A blade 2 mm thick and 10 mm wide plugs into this jaw to close one break of a 50 A fuse disconnector. The jaw stands on a flat copper link 10 mm wide, on two 2.5 mm rivets 6.5 mm apart. Heights are from the link's top.

The blade's tip stops at 10 mm. The blade swings in on a hinged cover, so it drifts up to 2 mm along the jaw. When home, its centre lies on the jaw's centre in some places, and 2 mm past it, where the drift ends, in others. A separate steel spring, 14 mm long, presses on both outer faces at 15 mm. Together they should give about 22 N a side. Barriers leave 17.9 mm across at the link's top, and slightly more above. A slotted plastic shield, through which the blade enters, lies 19 mm up. The contact is greased and opened off load. Annual need: 120,000.

The jaw is a U of 0.8 mm strip that narrows to the blade's 2 mm at a height of 15 mm, under the steel spring. The blade's tip therefore passes the pinch line by 5 mm.

The 14 mm length covers the 10 mm blade in either position and through its drift. It also gives the two legs 22.4 mm², or 2.2 A/mm² at 50 A. Above the pinch the lips flare by 30° to a mouth about 5 mm wide, which forgives 1.5 mm of sideways error. They end 18.6 mm up, 0.4 mm under the shield, so they can't be made longer.

Because the steel supplies most of the force, the strip can be chosen for conduction. Copper-chromium-zirconium conducts far better than bronze and keeps its temper when warm. The legs are formed 0.5° further in than they sit, so they close lightly by themselves.

The strip is pierced, blanked and formed on a multi-slide, then silvered. The rivet holes lie in the flat web, clear of the bends.

CAD program (CadQuery, mm):

```python
"""Contact jaw."""

from math import atan2, cos, degrees, radians, sin, sqrt
import cadquery as cq

BAR_T = 2
CONTACT_W = 14
RIVET_HOLE = 2.6
RIVET_PITCH = 6.5
RIVET_PAIR = (-RIVET_PITCH / 2, RIVET_PITCH / 2)


def tangent(start, end, step):
    """Heading and length of the straight between two bends with these centres, whose radii differ by step."""
    dx, dz = end[0] - start[0], end[1] - start[1]
    length = sqrt(dx**2 + dz**2 - step**2)
    return degrees(atan2(dz, dx) - atan2(step, length)), length


def fork(t, width, web, root, neck, gap, reach, flare=30, lip=2):
    """A U of strip that narrows to gap at the height reach. Each bend: angle, inner radius, the straight after it."""
    angle, length = tangent((web / 2, t + root), (gap / 2 + t + neck, reach), -(root + neck + t))
    return dict(t=t, width=width, web=web, bends=[(angle, root, length), (90 - flare - angle, neck, lip)])


CONTACT_T = 0.8
JAW_H = 15
JAW = fork(CONTACT_T, CONTACT_W, web=6.4, root=1, neck=3, gap=BAR_T, reach=JAW_H)


def make_contact(t, width, web, bends, hole=RIVET_HOLE, places=RIVET_PAIR):
    # A U of bent strip that stands on its web
    path = cq.Workplane("XZ").moveTo(0, t / 2).lineTo(web / 2, t / 2)
    heading = 0
    for angle, radius, length in bends:
        chord = (2 * radius + t) * sin(radians(abs(angle) / 2))
        direction = radians(heading + angle / 2)
        heading += angle
        path = path.tangentArcPoint(
            (chord * cos(direction), chord * sin(direction)), relative=True
        ).polarLine(length, heading)

    contact = (
        cq.Workplane("YZ", origin=(0, 0, t / 2))
        .rect(width, t)
        .sweep(path.wire())
        .mirror("YZ", union=True)
    )
    holes = cq.Workplane("XY").pushPoints([(0, y) for y in places]).circle(hole / 2).extrude(t)
    return contact.cut(holes)


result = make_contact(**JAW)
```
